This is the upright that carries the operator's screen on the coating machine's swinging console, 200 a year. It stands on the top of a 40 mm square steel arm, which is flat over its middle 28 mm, between rounded edges; heights are from that face. The screen faces 45° off the arm's direction.

A 120 x 120 mm mounting plate goes on the upright's front, its middle at 331 mm. The screen weighs 2.5 kg and its top edge is at 480 mm. Someone will pull that edge with 50 N to turn the console, and the picture should not wobble.

The screen's 6 mm cable comes up through an 18 mm hole in the arm, directly beneath, and should stay hidden up to the screen. Just above the arm the upright passes through a notch 29 mm wide in the keyboard tray.

A hidden cable asks for a hollow section, and a flat mounting plate asks for a flat face, so I take square steel tube. 25 x 25 x 2 mm passes the 29 mm notch with 2 mm each side, and its 21 mm inside covers the 18 mm cable hole. It is sawn square at both ends and welded to the arm, turned 45° so that the screen faces the operator. It is then 33 mm across its corners, within the arm's 40 mm but wider than the 28 mm flat, so two corners stand 0.5 mm clear of the arm's rounded edges; the weld fills that gap.

The length is 394 mm. The plate's top edge is at 391, so the tube backs it over its full height.

Pulling with 50 N at 480 mm makes 24 N m at the foot. With its rounded corners the section has 1,228 mm³, which gives 20 MPa, or about 26 when the pull runs across the corners. Strength is easily enough; stiffness matters more. With 15,350 mm⁴ the upright's own bending moves the screen's top edge about 0.6 mm. The arm's twist, over 265 mm of 40 x 40 x 4 mm tube, adds about 0.2 mm. That is still steady enough to read, but any give in the console's pivot comes on top.

The part in FreeCAD (millimetres):

```python
"""Console mast."""

import FreeCAD as App
import Part
from FreeCAD import Vector

ARM_TOP = 996
MAST = 25
MAST_WALL = 2
MAST_TOP = 1390


def prism(side, height, radius):
    """A square bar centred on the Z axis, with its upright edges rounded."""
    bar = Part.makeBox(side, side, height, Vector(-side / 2, -side / 2, 0))
    upright = [e for e in bar.Edges if abs(e.CenterOfMass.z - height / 2) < 0.001]
    return bar.makeFillet(radius, upright)


def tube(side, height, wall, radius):
    return prism(side, height, radius).cut(prism(side - 2 * wall, height, radius - wall))


result = tube(MAST, MAST_TOP - ARM_TOP, MAST_WALL, MAST_WALL + 1)
Part.show(result)
```
